Please design the plate that closes the top of a robot's base over its electronics. Take x from the middle and y back from the front edge of the opening, in mm.

The opening is 396 wide and 498 long. The plate must lie level with its surroundings, whose top is 1.9 above the supports: three cross members 38 wide at y 19, 210 and 395, a 4 mm ledge along each side and a flange at the rear.

A linear axis, 120 wide, stands on the plate along the middle. Its M4 screws go down into the cross members at x ±36.5, and two 4 mm pins in the rear member locate it at x ±53. Its motor bracket, 78 across and 57 along, hangs through the plate at y 447, and a lead comes up behind it.

Users lean on the plate with 200 N. Paste gets dripped and wiped off. Yearly need: 400.

Some of the electronics below run on mains, so the plate must be earthed. The cross members are bare aluminium and are earthed.

A flat plate with a few holes is a laser job, with no tool to pay for. The level fixes the thickness at 1.9 mm, so the material has to supply the stiffness.

The longest free span between cross members is 153 mm. With 200 N on a strip 150 mm wide, steel reaches about 85 MPa and gives 0.8 mm. Aluminium of the same gauge would give about 2.5 mm. I take DC01, painted against paste and wiping. Paint insulates, so the underside is masked and stays bare in three bands 38 mm wide, where it lies on the cross members. The axis screws press it onto them, and that earths it.

The outline is 394.4 x 497.2 mm, which leaves 0.8 mm at each side and 0.4 mm at front and rear.

The plate has no screws of its own: the axis clamps it to the cross members. All eight holes are 5.5 mm, loose on the M4 screws and the 4 mm pins, so the pins locate the axis and the plate never does. The motor window is 82 x 68 mm, centred 3 mm behind the motor. That leaves 8.5 mm at the rear for the lead.

The model, in CadQuery:

```python
"""Deck."""

import cadquery as cq

clear = {3: 3.4, 4: 4.5, 5: 5.5, 6: 6.6, 8: 9}
gauge_14 = 1.9
base_l = 498
seam = 0.4
side_top_x = 198
cross_w = 38.1
cross_ys = (cross_w / 2, 210, 395)
y_dowel_u = 53
motor_v = {"X": 195, "Y": 195, "Z": 133}
y_mid = 252
y_bolt_u = 36.5
deck_window = (82, 68, 3)
deck_bolts = [(s * y_bolt_u, y) for s in (-1, 1) for y in cross_ys]


def make_deck():
    plate = (
        cq.Workplane("XY")
        .center(0, base_l / 2)
        .rect(2 * (side_top_x - 2 * seam), base_l - 2 * seam)
        .extrude(gauge_14)
        .edges("|Z")
        .fillet(1)
    )
    window = (  # for the Y motor
        cq.Workplane("XY")
        .center(0, y_mid + motor_v["Y"] + deck_window[2])
        .rect(*deck_window[:2])
        .extrude(gauge_14)
        .edges("|Z")
        .fillet(2)
    )
    holes = (
        cq.Workplane("XY")
        .pushPoints(deck_bolts + [(s * y_dowel_u, cross_ys[-1]) for s in (-1, 1)])
        .circle(clear[5] / 2)
        .extrude(gauge_14)
    )
    return plate.cut(window).cut(holes)


result = make_deck()
```
